Lower half of a drone's slide-in battery case, including whatever locks it in the craft. Origin at the middle of the pack's front, on its underside; y toward the tail.

Inside: two lithium cells, stacked, 35 mm wide and 136 g together, from y = 9.5 to 101.5; and an upright protection board, 33 × 17 mm, from y = 6 to 7. Two sockets face forward at z = 11.5: 14 × 6 mm in the middle and 7.5 × 2.45 mm at x = 12.4. Plugging in must not push on the cells. The upper half joins at z = 11.5.

The bay is 38.6 mm wide, but only 38.2 mm between the rails on its floor and at the foot of the tail's opening. Its floor lies 0.1 mm below the pack, is 1.4 mm thick, and has a window 21 mm wide from y = 108.4 to 118.4. The craft's tail ends at y = 122.5; beyond it the pack is free for gripping. One hand must release it with about 5 N. 60,000 a year.

The case encloses lithium cells and needs a spring, so it is moulded in flame-retardant PC-ABS, which also welds to its other half. It is 38 mm wide with 1 mm walls.

Two bulkheads confine the cells. The front one also backs the protection board, with ribs ahead of it, so plug forces go into the case.

The lock is a tongue cut free in the floor behind the cells, 18 mm wide and 1.3 mm thick. Its catch projects 1.3 mm, so it enters the window by 1.2 mm, and bears on the edge at y = 118.4. The tongue runs on past the tail to a ribbed thumb pad.

With 5 N there, 23.9 mm from the root, the catch lifts 5 × 14.2² × (3 × 23.9 − 14.2) / (6 × 2300 × 3.3) = 1.3 mm, just enough to free it. Root stress is 5 × 23.9 / 5.07 = 24 MPa.

A rounded scallop about 2.9 mm deep in each side gives the fingers a grip for pulling.

CAD program (build123d, mm):

```python
"""Battery tray, drawn in the craft's coordinates: the brief's origin is at (0, -32.5, 12.5) here."""

import functools
import math
from build123d import *

WALL, DRAFT, RIB, RIB_DRAFT, SHUT_DRAFT = 1.4, 2, 1.2, 0.7, 3
BELLY_Z = 11
FLOOR_Z = BELLY_Z + WALL
PACK_HALF = 19
PACK_WALL = 1
PACK_Y = (-32.5, 102)
PACK_Z = (FLOOR_Z + 0.1, 36.5)
PACK_SEAM_Z = 24
CELL_SIZE, CELL_Y, CELL_PAD, PAD_SQUEEZE, TAB_SLIT = (35, 92, 10), 23, (32, 7, 1.5), 0.3, 4
PACK_KEY, PACK_NOSE, PACK_BOARD, BULKHEAD_T = 2, (1.5, 2.5), (33, 1, 17), 1.2
SCALLOP_Y, SCALLOP_DEPTH, SCALLOP_R = (90.6, 95.5, 99.2), 4.5, 3.5
CHARGE_X = 12.4
CHARGE_SIZE = (7.5, 2.45)
LATCH_W = 18
LATCH_T = 1.3
LATCH_ROOT_Y = 71.6
LATCH_Y = 85.8
LATCH_END_Y = 99
LATCH_H = 1.3
THUMB_Y, THUMB_PITCH, THUMB_RIB = 95.5, 2.3, (1.1, 0.8)
PLUG_W = 15
PLUG_H = 6
BULKHEAD_Y = CELL_SIZE[1] / 2 + CELL_PAD[2] - PAD_SQUEEZE  # from the cells' middle
PACK_BOARD_Y = CELL_Y - BULKHEAD_Y - BULKHEAD_T - 0.1


def lean(height, degrees=DRAFT):
    return height * math.tan(math.radians(degrees))


def whole(half):
    """A symmetric outline from its +x half, anticlockwise."""
    return [*half, *[(-p[0], *p[1:]) for p in reversed(half) if p[0]]]


def outline(corners, z=0, inset=0, plane=Plane.XY):
    """A face through anticlockwise corners (x, y, radius), with its sides moved in by inset: one size, or one for each side."""
    count = len(corners)
    insets = inset if isinstance(inset, list) else [inset] * count
    points = [Vector(*c[:2], z) for c in corners]
    ways = [(points[(k + 1) % count] - points[k]).normalized() for k in range(count)]
    turns = []
    for k, corner in enumerate(corners):
        a, b = ways[k - 1], ways[k]
        sine = a.cross(b).Z
        tip = points[k] + (b * insets[k - 1] - a * insets[k]) / sine
        if len(corner) < 3:
            turns.append([tip])
            continue
        radius = max(corner[2] - math.copysign(1, sine) * min(insets[k - 1], insets[k]), 0.3)
        half = math.acos(a.dot(b)) / 2
        run = radius * math.tan(half)
        turns.append([tip - a * run, tip + (b - a).normalized() * radius * (1 / math.cos(half) - 1), tip + b * run])
    edges = []
    for turn, following in zip(turns, turns[1:] + turns[:1]):
        edges += [Edge.make_three_point_arc(*turn)] if len(turn) == 3 else []
        edges.append(Edge.make_line(turn[-1], following[0]))
    return plane * Face(Wire(edges))


def prism(corners, z0, z1, draft=RIB_DRAFT, mode=Mode.ADD, plane=Plane.XY):
    """A drafted prism: corners hold at z0, and it narrows toward z1."""
    loft([outline(corners, z0, 0, plane), outline(corners, z1, lean(abs(z1 - z0), draft), plane)], ruled=True, mode=mode)


def block(xs, ys, z0, z1, draft=RIB_DRAFT, mode=Mode.ADD, radius=None):
    """A drafted block or rib between two x and two y, which hold at z0."""
    (x0, x1), (y0, y1) = sorted(xs), sorted(ys)
    prism([(x, y, radius) if radius else (x, y) for x, y in ((x0, y0), (x1, y0), (x1, y1), (x0, y1))], z0, z1, draft, mode)


def span(middle, size):
    return middle - size / 2, middle + size / 2


def cut_keys(inset=0):
    """Two chamfers along the top of the battery and of the tail's opening: upside down, the battery won't go in."""
    for side in (1, -1):
        split(bisect_by=Plane((side * (PACK_HALF - PACK_KEY), 0, PACK_Z[1]), z_dir=(side, 0, 1)).offset(-inset), keep=Keep.BOTTOM)


def cut_nose(side, inset=0):
    """The lead-in round the battery's nose: its edge above or below, and the ends of the keys."""
    rise, run = PACK_NOSE
    split(bisect_by=Plane((0, PACK_Y[0] + run, PACK_Z[side > 0]), z_dir=(0, -rise, side * run)).offset(-inset), keep=Keep.BOTTOM)
    if side > 0:
        cut_keys(inset)
        for way in (1, -1):
            split(bisect_by=Plane((way * (PACK_HALF - PACK_KEY), PACK_Y[0] + run, PACK_Z[1]), z_dir=(way * run, -rise * math.sqrt(2), run)).offset(-inset), keep=Keep.BOTTOM)


def pack_half(side, inset=0):
    """The upper (side 1) or lower (side -1) half of the battery's case. Its end stands out of the tail, with a scallop for a fingertip in each side."""
    (front, rear), end = PACK_Y, PACK_Z[side > 0] - side * inset
    plan = whole([(PACK_HALF - PACK_NOSE[0], front), (PACK_HALF, front + PACK_NOSE[1]), (PACK_HALF, SCALLOP_Y[0]), (PACK_HALF - SCALLOP_DEPTH, SCALLOP_Y[1], SCALLOP_R),
                  (PACK_HALF, SCALLOP_Y[2]), (PACK_HALF, rear, 1.5)])
    with BuildPart() as half:
        loft([outline(plan, PACK_SEAM_Z, inset), outline(plan, end, inset + lean(abs(end - PACK_SEAM_Z), RIB_DRAFT))], ruled=True)
        cut_nose(side, inset)
    add(half.part)


def socket_notches(side):
    """Half of each opening in the battery's front wall: one for the blade socket, one for the charging socket."""
    for x, width, height in ((0, PLUG_W - 1, PLUG_H), (CHARGE_X, *CHARGE_SIZE)):
        block(span(x, width + 0.2), (PACK_Y[0] - 1, PACK_Y[0] + 2), PACK_SEAM_Z + side * (height / 2 + 0.1), PACK_SEAM_Z - side, -SHUT_DRAFT)


def pack_case(side):
    """The cells lie on the floor between two bulkheads, with foam at both ends; the front one also backs the protection board, so that no plug pushes on them."""
    root = PACK_Z[side > 0] - side * 0.5
    pack_half(side)
    with BuildPart() as hollow:
        pack_half(side, PACK_WALL)
        for way in (1, -1):
            block(span(0, 2 * PACK_HALF), span(CELL_Y + way * (BULKHEAD_Y + BULKHEAD_T / 2), BULKHEAD_T), root, PACK_SEAM_Z + side * TAB_SLIT / 2, 0.55, Mode.SUBTRACT)
            block(span(way * 5, RIB), (PACK_Y[0], PACK_BOARD_Y - PACK_BOARD[1] - 0.05), root, PACK_SEAM_Z + side * (PLUG_H / 2 + 0.3), 0.55, Mode.SUBTRACT)  # ribs ahead of the board
        socket_notches(side)
    add(hollow.part, mode=Mode.SUBTRACT)


@functools.cache
def make_battery_tray():
    """The latch is a tongue cut free in the floor. It runs on out of the tail as a ribbed tab, which a thumb lifts with 5 N."""
    floor = PACK_Z[0]
    with BuildPart() as tray:
        pack_case(-1)
        block(span(0, LATCH_W + 1), (LATCH_ROOT_Y - 0.8, LATCH_END_Y + 0.5), floor + PACK_WALL, floor + LATCH_T, 0)
        with BuildSketch(Plane.XY.offset(floor)):
            with Locations((0, LATCH_ROOT_Y)):
                Rectangle(LATCH_W + 2.4, LATCH_END_Y - LATCH_ROOT_Y + 1.2, align=(Align.CENTER, Align.MIN))
                Rectangle(LATCH_W, LATCH_END_Y - LATCH_ROOT_Y, align=(Align.CENTER, Align.MIN), mode=Mode.SUBTRACT)
        extrude(amount=LATCH_T, mode=Mode.SUBTRACT)
        extrude(outline([(LATCH_Y - 4, floor), (LATCH_Y - 1, floor - LATCH_H), (LATCH_Y, floor - LATCH_H), (LATCH_Y, floor)], plane=Plane.YZ), amount=LATCH_W / 2, both=True)
        for k in (-1, 0, 1):
            block(span(0, LATCH_W - 4), span(THUMB_Y + k * THUMB_PITCH, THUMB_RIB[0]), floor, floor - THUMB_RIB[1], 5)
    return tray.part


result = make_battery_tray()
```
